The lower half of a toy robot's hull holds two AAA cells (10.5 by 44.5 mm at most) side by side, three contacts 0.46 mm thick and all the wiring, which a child connects without solder. Distances are back from the nose. The upper half closes on the seam with 2 mm screws at 10.8, at 44 (18.7 either side) and at 85 mm (14.6 either side), and leaves 5.8 mm above the seam beside the cells. Together they trap 18 mm shoulder rings at 76 mm, a 14.2 mm wide nose lens, and a 12.7 by 6.9 mm switch at 85.5 mm. The gearbox bears 5.7 mm below the seam. It has screws at 34.5 (5 mm right) and 76 mm, the latter in a 4.4 mm boss 3.6 high, and a lug from 28.5 to 32.1 mm. Its leads rise near 40 mm (9 mm right), one carrying a contact 10.7 mm wide over its barbs, the other a plug. Joined to its socket, the plug is 3.4 mm across and 16 mm long, and lies at 60 mm (14.6 mm right). A fuse 6.9 mm across and 3.1 mm thick is soldered to the switch and lies at 80 mm (9.6 mm left). Yearly need: 100,000.

If this half carries every electrical piece in the hull, the other can be lifted off without pulling a wire. The cells rest on two saddles 0.5 mm below the seam, in a well 21.8 by 49 mm. Under them 4 mm stays free for the leads.

At each end of the well a holder rises 5.6 mm above the seam, just under the upper half. Its grooves are open upward, so contacts that already have their leads on push straight in. A slot of 5.8 by 12.2 mm in the floor passes the wide contact edgewise.

The belly is recessed to seat the gearbox. A socket for its boss and a window for its lug place it before the two screws go in. Five pockets sink the hull screws' heads from below.

It is ABS with walls of about 1.2 mm, except in the bulged sides, which as drawn are up to 2.1 mm thick from 19.5 to 26 mm and 2 to 2.8 mm from there to 51 mm. There the plastic would cool slowly and sink, so the room inside them must grow to leave 1.2 mm before the mould is cut. Ribs, holders, sockets and pockets all stand square to the seam, so the mould just opens and shuts.

CAD program (CadQuery, mm):

```python
"""Lower hull. Built belly up, so that its x runs to the robot's right; the constants are for the upright hull, with x to its left. It carries the cells, their contacts, the switch and all leads."""

import math
import cadquery as cq

WALL = 1.2
DRAFT = 1.2
CORE_DRAFT = 0.7  # on bosses, bores and ribs
PLAY = 0.2  # across a running or slip fit between two mouldings
CLEAR_D = 2.2
POCKET_D, TOWER_D, BOSS_D = 4.2, 6.4, 4.2  # room for a head, the tower round it, the boss for the thread
SPIGOT_L = 0.8  # on bosses, to line two halves up
CRANK_IN_HULL = (44.5, -45.1)  # crank axis behind the nose and below the hull's seam
SHOULDER_Y = 76  # behind the nose, on the seam
MOUNTS = {"left": (31.5, 0), "right": (-10, 5)}  # screws into the gearbox: back from the crank axis, and out from the gearbox's own seam
MOUNT_BOSS_D, MOUNT_BOSS_H = 4.4, 3.6  # for the rear screw; it stands in a socket of the hull
MOUNT_LUG = (-16, -12.4, 4.2)  # from, to, half width; it stands in a window of the hull
HULL_L = 90.5
HULL_PLAN = [(0, 0.4), (7, 1.9), (13, 7), (16.3, 15), (17.6, 25), (18.3, 42), (18.5, 65)]
LOWER_LEVELS = [(0, 0, 0), (4, 2, 0.6), (8, 7, 2.2)]
HULL_BELLY = [(-2, 3), (7, 5), (22, 6.6), (95, 6.6)]
BELLY_RECESS, BELLY_RECESS_Y, BELLY_RECESS_W = 5.7, (24.8, 82), 12.9
SPONSONS = [[(7.2, 14.8, 3.8), (13, 17.7, 4.5), (20.4, 19.5, 4.9)], [(19.5, 20.1, 5.4), (27, 21.9, 5.9)], [(26, 22.6, 6.3), (38, 24.2, 6.8), (51, 25, 6.9)]]  # y, half width, height
SPONSON_NECK = [(49, 23.5, 5.5), (64, 23.5, 5.5)]
SPONSON_RINGS = [[(52.3, 25.1, 7), (53.9, 25.1, 7)], [(55.3, 25.1, 7), (56.9, 25.1, 7)]]
SPONSON_ROOM = [(8.5, 15.3, 3.9), (13.5, 17.7, 4.5), (20, 19.3, 4.8), (27, 21.8, 5.6), (38, 23.4, 5.5), (66, 23.4, 5.4)]
SPONSON_ROUND, SPONSON_LOWER = 7, 0.9
POD_PLAN = [(58.6, 18.5, 24), (60.2, 16.8, 25.5), (63.5, 15.8, 26.2), (69.5, 15.5, 26.3), (76.5, 15.5, 26.3), (83.5, 15.5, 26.3), (HULL_L + 0.2, 15.5, 26)]
POD_LOWER = [3.6, 5, 6.1, 9.8, 11.9, 9.8, 6.2]
POD_DOOR = (14, 19.4, 62, 89.15, 4.2)  # the opening from the hull into each pod
TAIL, TAIL_H = (11.5, 95), 4.9  # half width and end of the switch housing
SEAT_Z = 7
WELL_W, WELL_Y, WELL_Z = 10.9, (23, 72), -0.5  # takes two AAA cells, IEC LR03
HOLDER_L, SADDLE_Y, SADDLE_W = 3, (38, 58), 7.2  # the lower hull holds the contacts and carries the cells
BELLY_SLOTS = [(-13.4, -7.6, 32.6, 44.8), (10.2, 12.6, 36, 44)]  # the wide one passes the motor's leads, with their contact and plug
CRADLE_X = (21, 22.3)  # rib that holds a shoulder ring
HULL_SCREWS = [(0, 10.8), (18.7, 44), (-18.7, 44), (14.6, 85), (-14.6, 85)]  # a straight driver passes the crank discs on the gearbox's sides
HULL_SCREW_SEAT = 2.4
LENS_W, LENS_Z, LENS_Y = 14.4, (-2.1, 3.3), (-1.2, 6.5)
LENS_FLANGE_T = 1
LENS_TAB_W = 6.2
CONTACT_GROOVE = 0.6
CONTACT_RIB_H = 1.8
CONTACT_DIVIDER = 0.5
SWITCH_L = 12.7
SWITCH_Y = 85.5
PLUG_AT = (-14.6, 60)
PLUG_L = 6
PLUG_TAIL = (2.2, 2)
FUSE_T = 3.1
FUSE_PITCH = 5.05
FUSE_WIRE = 0.5
FUSE_X = 9.6
SWITCH_PIN_Y = SWITCH_Y - 3.2  # the tips of its pins
FUSE_Y, FUSE_Z = SWITCH_PIN_Y + 0.3 - FUSE_PITCH / 2, 0.2 + FUSE_WIRE / 2  # one lead lies on the left pin
LEVER_X = 4
LEVER_Y = 3
SWITCH_TRAVEL = 4
RING_D = 18
RING_Z = (20.3, 23.3, 24.7)
RING_TAB = (11.4, 1.6)
STEM_D = 6.6
THROUGH = 40


def slope(degrees):
    return math.tan(math.radians(degrees))


def box(x0, x1, y0, y1):
    return [(x0, y0), (x1, y0), (x1, y1), (x0, y1)]


def outline(corners, inset=0.0, z=0.0):
    """The closed wire through the corners, moved in by inset."""
    spots = [cq.Vector(c[0], c[1], z) for c in corners]
    count = len(spots)
    hand = math.copysign(1, sum(spots[k - 1].cross(spots[k]).z for k in range(count)))
    bends = []
    for k, corner in enumerate(corners):
        come, go = (spots[k] - spots[k - 1]).normalized(), (spots[(k + 1) % count] - spots[k]).normalized()
        turn = math.atan2(come.cross(go).z, come.dot(go))
        inward = cq.Vector(0, 0, hand).cross(come + go).normalized()
        tip = spots[k] + inward * (inset / math.cos(turn / 2))
        if len(corner) == 2:
            bends.append([tip])
            continue
        convex = math.copysign(1, turn * hand)
        radius = max(corner[2] - convex * inset, 0.2)
        reach = radius * abs(math.tan(turn / 2))
        bends.append([tip - come * reach, tip + inward * (convex * radius * (1 / math.cos(turn / 2) - 1)), tip + go * reach])
    edges = []
    for k, bend in enumerate(bends):
        edges += [cq.Edge.makeThreePointArc(*bend)] if len(bend) == 3 else []
        edges.append(cq.Edge.makeLine(bend[-1], bends[(k + 1) % count][0]))
    return cq.Wire.assembleEdges(edges)


def ruled_loft(wires):
    """Straight from wire to wire, with true planes wherever a side is flat."""
    faces = []
    for face in cq.Solid.makeLoft(wires, True).Faces():
        corners = [v.Center() for v in face.Vertices()]
        if face.geomType() == "BSPLINE" and len(corners) == 4:
            normal, first = face.normalAt(), corners[0]
            rim = corners + [e.positionAt(0.5) for e in face.Edges()]
            if all(abs((p - first).dot(normal)) < 1e-8 for p in rim):
                middle = (corners[0] + corners[1] + corners[2] + corners[3]) * 0.25
                ray = first - middle
                corners.sort(key=lambda p: math.atan2(ray.cross(p - middle).dot(normal), ray.dot(p - middle)))
                face = cq.Face.makeFromWires(cq.Wire.makePolygon(corners, close=True))
        faces.append(face)
    return cq.Solid.makeSolid(cq.Shell.makeShell(faces)).fix()


def pad(corners, top, edge=0.0, inset=0.0, base=0.0, draft=DRAFT):
    """A drafted prism that narrows from base to top (either may be the higher), with a bevel of edge round its top."""
    way, high = math.copysign(1, top - base), abs(top - base)
    lean = (high - edge) * slope(draft)
    levels = [(inset, base), (inset + lean, top - way * edge)] + ([(inset + lean + edge, top)] if edge else [])
    return ruled_loft([outline(corners, *level) for level in levels])


def block(x0, x1, y0, y1, top, edge=0.0):
    return pad(box(x0, x1, y0, y1), top, edge)


def sunk(corners, floor, grow=0.0):
    """A prism that widens upward from floor: a recess in the outside, or a rib that hangs in the inside."""
    return pad(corners, floor + THROUGH, inset=-grow, base=floor, draft=-CORE_DRAFT)


def tower(at, d, floor=0.0):
    """A round that widens upward from floor: a boss that hangs in the inside, or a pocket in the outside."""
    return cq.Solid.makeCone(d / 2, d / 2 + THROUGH * slope(CORE_DRAFT), THROUGH, cq.Vector(*at, floor))


def bore(at, d, z0, z1):
    return cq.Solid.makeCylinder(d / 2, z1 - z0, cq.Vector(*at, z0))


def section(y, x0, x1, high, r0, r1, shear):
    """An arch across y, with drafted sides; shear leans it, so that a body's ends have draft too."""
    def spot(x, z):
        return cq.Vector(x, y + shear * z, z)

    def side(x, r, way):
        knee = high - min(r, 0.88 * high)
        foot, start, end = spot(x, 0), spot(x + way * knee * slope(DRAFT), knee), spot(x + way * (high * slope(DRAFT) + r), high)
        tip = spot(x + way * high * slope(DRAFT), high)
        corner = cq.Edge.makeBezier([start, start + (tip - start) * 0.56, end + (tip - end) * 0.56, end])
        return foot, end, [cq.Edge.makeLine(foot, start), corner]

    spare = min(1, (x1 - x0 - 2 * high * slope(DRAFT) - 0.1) / (r0 + r1))
    (a, b, left), (c, d, right) = side(x0, r0 * spare, 1), side(x1, r1 * spare, -1)
    return cq.Wire.assembleEdges([*left, cq.Edge.makeLine(b, d), *right[::-1], cq.Edge.makeLine(c, a)])


def swell(rows, inset=0.0, ends=None, ruled=False):
    """A body along y through rows. inset gives the room inside it; ends moves its two ends in (by inset, if left out)."""
    first, last = ends or (inset, inset)
    wires = []
    for k, (y, x0, x1, high, r0, r1) in enumerate(rows):
        end = (k == 0) - (k == len(rows) - 1)
        y += {1: first, 0: 0, -1: -last}[end]
        wires.append(section(y, x0 + inset, x1 - inset, high - inset, max(r0 - 0.6 * inset, 0.2), max(r1 - 0.6 * inset, 0.2), end * slope(DRAFT)))
    return ruled_loft(wires) if ruled or len(rows) == 2 else cq.Solid.makeLoft(wires)


def rod(start, way, d, length):
    return cq.Solid.makeCylinder(d / 2, length, cq.Vector(*start), cq.Vector(*way))


def both(shape):
    """A feature and its twin on the other side of x = 0."""
    return [shape, shape.mirror("YZ")]


def fuselage(levels, inset=0.0):
    """The hull's middle body, lofted up from its plan."""
    beam, wires = HULL_PLAN[-1][0], []
    for z, back, side in levels:
        half = [(x * (1 - (side + inset) / beam), y + (back + inset) * (1 - y / HULL_PLAN[-1][1])) for x, y in HULL_PLAN]
        half.append((half[-1][0], HULL_L - max(inset, -0.1) - z * slope(DRAFT)))
        points = [cq.Vector(-x, y, z) for x, y in half[:0:-1]] + [cq.Vector(x, y, z) for x, y in half]
        wires.append(cq.Wire.assembleEdges([cq.Edge.makeSpline(points), cq.Edge.makeLine(points[-1], points[0])]))
    return cq.Solid.makeLoft(wires)


def belly(drop=0.0):
    """The outline (y, z), drawn out along x."""
    corners = [(HULL_BELLY[0][0], -1), *[(y, z - drop, 20) if 0 < y < HULL_L else (y, z - drop) for y, z in HULL_BELLY], (HULL_BELLY[-1][0], -1)]
    profile = cq.Face.makeFromWires(outline(corners)).moved(cq.Location(cq.Plane.named("YZ", (-30, 0, 0))))
    return cq.Solid.extrudeLinear(profile, cq.Vector(60, 0, 0))


def sponson(rows, squash, inset=0.0, ruled=False):
    return swell([(y, -half, half, high * squash, SPONSON_ROUND, SPONSON_ROUND) for y, half, high in rows], inset, ruled=ruled)


def pods(heights, corners, inset=0.0):
    rows = [(*plan, high, *corners) for plan, high in zip(POD_PLAN, heights)]
    if not inset:
        return both(swell(rows))
    return [*both(swell([(y, x0 + 0.5, *rest) for y, x0, *rest in rows[1:]], inset, ends=(0.5, inset + 0.1))), *both(block(*POD_DOOR))]


def tail(inset=0.0):
    return pad(box(-TAIL[0], TAIL[0], SWITCH_Y - 4, TAIL[1]), TAIL_H - inset, 0 if inset else 0.4, inset)


def hull_ribs(hand):
    """In both halves: cradles for the shoulder rings, nests for the switch and the plug, and stops for the flange of the lens."""
    x, y = hand * PLUG_AT[0], PLUG_AT[1]
    forks = [sunk(box(x - 3, x + 3, y + way * (PLUG_L + 0.3), y + way * (PLUG_L + 1.3)), 0) for way in (1, -1)]
    nest = [sunk(box(SWITCH_L / 2 + 0.1, SWITCH_L / 2 + 1.3, SWITCH_Y - 1, TAIL[1]), 0), sunk(box(1.6, 3.1, SWITCH_Y - 1.3, SWITCH_Y - 0.1), 0)]
    cradle = sunk(box(*CRADLE_X, SHOULDER_Y - 20, HULL_L), 0)
    jamb = sunk(box(LENS_W / 2 + 0.3, LENS_W / 2 + 1.5, 1, LENS_Y[1] - 1.15), 0)
    return [twin for rib in (cradle, jamb, *nest) for twin in both(rib)] + [sunk(box(-0.6, 0.6, LENS_Y[1] + 0.1, HULL_SCREWS[0][1]), 0), *forks]


def hull_notches(hand, lens_high):
    ring = rod((RING_Z[0] - 0.3, SHOULDER_Y, 0), (1, 0, 0), RING_D + 0.2, RING_Z[2] - RING_Z[0] + 0.35)
    stem = rod((RING_Z[2] - 1, SHOULDER_Y, 0), (1, 0, 0), STEM_D + 0.4, 5)
    tabs = block(CRADLE_X[0] - 0.5, CRADLE_X[1] + 0.5, SHOULDER_Y - RING_TAB[0] - 0.2, SHOULDER_Y + RING_TAB[0] + 0.2, RING_TAB[1] / 2 + 0.05)
    lever = (LEVER_X + SWITCH_TRAVEL + 1) / 2
    lens = block(-LENS_W / 2, LENS_W / 2, -2, LENS_Y[1] - 0.2, lens_high, 0.4)
    plug = rod((hand * PLUG_AT[0], PLUG_AT[1] - PLUG_L - PLUG_TAIL[1], 0), (0, 1, 0), PLUG_TAIL[0] + PLAY, 2 * (PLUG_L + PLUG_TAIL[1]))
    return [*both(ring), *both(stem), *both(tabs), plug, lens, block(-lever, lever, TAIL[1] - 2, TAIL[1] + 1, LEVER_Y / 2 + 0.4)]


def mount_places():
    """The screws into the gearbox's left and right half, with the hull upright: x to its left, y back, and the height of the head's seat from the seam."""
    (rear, _), (front, out) = MOUNTS["left"], MOUNTS["right"]
    return [(0, CRANK_IN_HULL[0] + rear, WALL + MOUNT_BOSS_H - BELLY_RECESS), (-out, CRANK_IN_HULL[0] + front, WALL - BELLY_RECESS)]


def cell_cradle():
    """On the lower hull's floor: saddles for the cells, and at each end a holder, open upward, that takes its contacts with their leads on."""
    def rib(x0, x1, y0, y1, top):
        return sunk(box(x0, x1, y0, y1), -top, (WELL_Z - top) * slope(CORE_DRAFT))

    def groove(x0, x1, y, way):
        lip = y + way * (CONTACT_GROOVE + 1)
        return [rib(x0, x1, y - way * 0.5, lip, WELL_Z), rib(x0, x1, y + way * CONTACT_GROOVE, lip, WELL_Z + CONTACT_RIB_H)]

    top, out = SEAT_Z - WALL - PLAY, WELL_W + WALL
    ribs = [rib(-SADDLE_W, SADDLE_W, y - WALL / 2, y + WALL / 2, WELL_Z) for y in SADDLE_Y]
    for y, way in zip(WELL_Y, (1, -1)):
        ribs.append(rib(-out, out, y - way * WALL, y, top))
        ribs += [twin for side in (rib(WELL_W, out, y - way * WALL, y + way * HOLDER_L, top), *groove(WELL_W - 1.2, WELL_W + 0.5, y, way)) for twin in both(side)]
    return [*ribs, rib(-CONTACT_DIVIDER, CONTACT_DIVIDER, WELL_Y[1] - 1.1, WELL_Y[1] + 0.5, top), *groove(-1.3, 1.3, WELL_Y[1], -1)]


(y0, y1), half = BELLY_RECESS_Y, BELLY_RECESS_W
recess = [(-half, y0, 8), (half, y0, 8), (half, y1, 11.5), (-half, y1, 11.5)]
socket_at, socket_floor = mount_places()[0][:2], BELLY_RECESS - MOUNT_BOSS_H
lug = box(-MOUNT_LUG[2], MOUNT_LUG[2], *[CRANK_IN_HULL[0] + x for x in MOUNT_LUG[:2]])
ribs = cell_cradle()
cradle = ribs[0].fuse(*ribs[1:]).clean()

room = fuselage(LOWER_LEVELS, WALL + 0.2).intersect(belly(WALL)).clean()
room = room.fuse(sponson(SPONSON_ROOM, SPONSON_LOWER, WALL, True), *pods(POD_LOWER, (3, 1.8), WALL), tail(WALL)).clean()
room = room.cut(
    sunk(recess, BELLY_RECESS - WALL, WALL),
    *hull_ribs(-1),
    *[tower(at, TOWER_D) for at in HULL_SCREWS],
    tower(socket_at, MOUNT_BOSS_D + PLAY + 2 * WALL, socket_floor - WALL),
).clean()
room = room.cut(
    *cradle.Solids(),
    sunk(box(-FUSE_X - 2, 2 - FUSE_X, FUSE_Y - WALL / 2, FUSE_Y + WALL / 2), FUSE_T / 2 - FUSE_Z),  # the fuse rests on a rib
).clean()

hull = fuselage(LOWER_LEVELS).intersect(belly()).clean()
hull = hull.fuse(
    *[sponson(rows, SPONSON_LOWER) for rows in (*SPONSONS, SPONSON_NECK, *SPONSON_RINGS)],
    *pods(POD_LOWER, (3, 1.8)),
    tail(),
).clean()
hull = hull.cut(*room.Solids(), sunk(recess, BELLY_RECESS)).clean()
holders = cradle.intersect(cq.Solid.makeBox(2 * THROUGH, HULL_L, THROUGH, cq.Vector(-THROUGH, 0, -THROUGH)))
hull = hull.fuse(*holders.Solids()).clean()
hull = hull.cut(
    *hull_notches(-1, -LENS_Z[0]),
    *[tower(at, POCKET_D, HULL_SCREW_SEAT) for at in HULL_SCREWS],
    *[bore(at, CLEAR_D, 0, 3) for at in HULL_SCREWS],
    *[bore(at, BOSS_D + PLAY, 0, SPIGOT_L) for at in HULL_SCREWS],
).clean()
hull = hull.cut(
    tower(socket_at, MOUNT_BOSS_D + PLAY, socket_floor),
    *[bore((-x, y), CLEAR_D, -z - 0.2, BELLY_RECESS) for x, y, z in mount_places()],
).clean()
hull = hull.cut(
    sunk(lug, BELLY_RECESS - WALL - 0.2, PLAY / 2),
    *[sunk(box(-x1, -x0, y0, y1), BELLY_RECESS - WALL - 0.2) for x0, x1, y0, y1 in BELLY_SLOTS],
    sunk(box(-LENS_TAB_W / 2, LENS_TAB_W / 2, LENS_Y[1] - LENS_FLANGE_T - PLAY, LENS_Y[1] - 0.1), 1, PLAY / 2),
).clean()

result = cq.Workplane(obj=hull)
```
